- Closes the filler of a 9.5 L spray tank on a drone; opened by a gloved hand at every refill.
- Datum: the tank's top face, on the filler's axis.
- Neck: polyethylene, external thread 80 mm × 5 mm pitch starting at z = 4; sealing rim at z = 16.
- Gasket: flat rubber ring, 81.2 mm outside, 66 mm bore, 2 mm thick, carried in this part; to be squeezed 0.3 mm.
- A duckbill valve lets in air as liquid leaves. It snaps into a 4 mm hole through 2.3 mm, with a flange 6.8 mm across and 1 mm high that should lie flush.
- It must not rub on the tank when tight, and should come off in under three turns.
- Farm chemicals diluted in water, sun. 150 a year.

At 150 a year a threaded mould doesn't pay, so I turn the cap from a sawn disc. Acetal cuts cleanly and slides well on a polyethylene thread. The disc is of black, UV-stabilised stock, since natural acetal chalks and cracks in the sun.

The gasket fixes the inside height: 16 + 2 - 0.3 = 17.7 mm to the roof. A recess of 81.6 mm below the roof holds the gasket and gives the threading tool room to run out.

The thread is engaged from z = 4 to 13.7. It needs about 12 mm of lift to come free, which at 5 mm pitch is two and a half turns.

The outside is a 90 mm cylinder, leaving 4.2 mm of wall at the recess. Its lower rim stands 1 mm above the tank, so the gasket tightens first.

A wet glove would slip on a smooth cylinder, so I mill twelve flutes down its full height with a 14 mm cutter. They are 8.2 mm wide and 1.5 mm deep, and leave 2.7 mm of wall at the recess.

The roof is 3.3 mm thick. A seat 7 mm across and 1 mm deep sinks the valve's flange and leaves the 2.3 mm that its neck grips.

The part in FreeCAD (millimetres):

```python
"""Tank cap, turned from black, UV-stabilised acetal."""

import FreeCAD as App
import Part
from FreeCAD import Vector

NECK_D = 80
NECK_H = 16
CAP_D = 90
CAP_H = 20
GASKET_T = 2
THREAD_RELIEF, CAP_LIFT, CAP_RECESS_D = 4, 1, NECK_D + 1.6
VENT_D, VENT_SEAT_D, VENT_SEAT_H = 4, 7, 1
FLUTES, FLUTE_D, FLUTE_DEPTH = 12, 14, 1.5  # grip for a wet glove; the diameter is the cutter's


def turn(*profile):
    """Revolves corners (radius, height) about an upright axis."""
    points = [Vector(radius, 0, height) for radius, height in profile]
    face = Part.Face(Part.makePolygon(points + points[:1]))
    return face.revolve(Vector(0, 0, 0), Vector(0, 0, 1), 360)


CAP_ROOF = NECK_H + GASKET_T - 0.3


def make_cap():
    """It comes off in two and a half turns. Its rim stands just above the tank; the hole in its roof takes the vent valve."""
    top, recess = CAP_LIFT + CAP_H, CAP_ROOF - THREAD_RELIEF
    cap = turn((NECK_D / 2, THREAD_RELIEF), (CAP_RECESS_D / 2, THREAD_RELIEF), (CAP_RECESS_D / 2, CAP_LIFT), (CAP_D / 2, CAP_LIFT), (CAP_D / 2, top - 1), (CAP_D / 2 - 1, top), (VENT_SEAT_D / 2, top), (VENT_SEAT_D / 2, top - VENT_SEAT_H),
               (VENT_D / 2, top - VENT_SEAT_H), (VENT_D / 2, CAP_ROOF), (CAP_RECESS_D / 2, CAP_ROOF), (CAP_RECESS_D / 2, recess), (NECK_D / 2, recess))
    # the flutes
    flute = Part.makeCylinder(FLUTE_D / 2, CAP_H, Vector(CAP_D / 2 - FLUTE_DEPTH + FLUTE_D / 2, 0, CAP_LIFT))
    flutes = [flute.rotated(Vector(0, 0, 0), Vector(0, 0, 1), i * 360 / FLUTES) for i in range(FLUTES)]
    return cap.cut(flutes).removeSplitter()


result = make_cap()
Part.show(result)
```
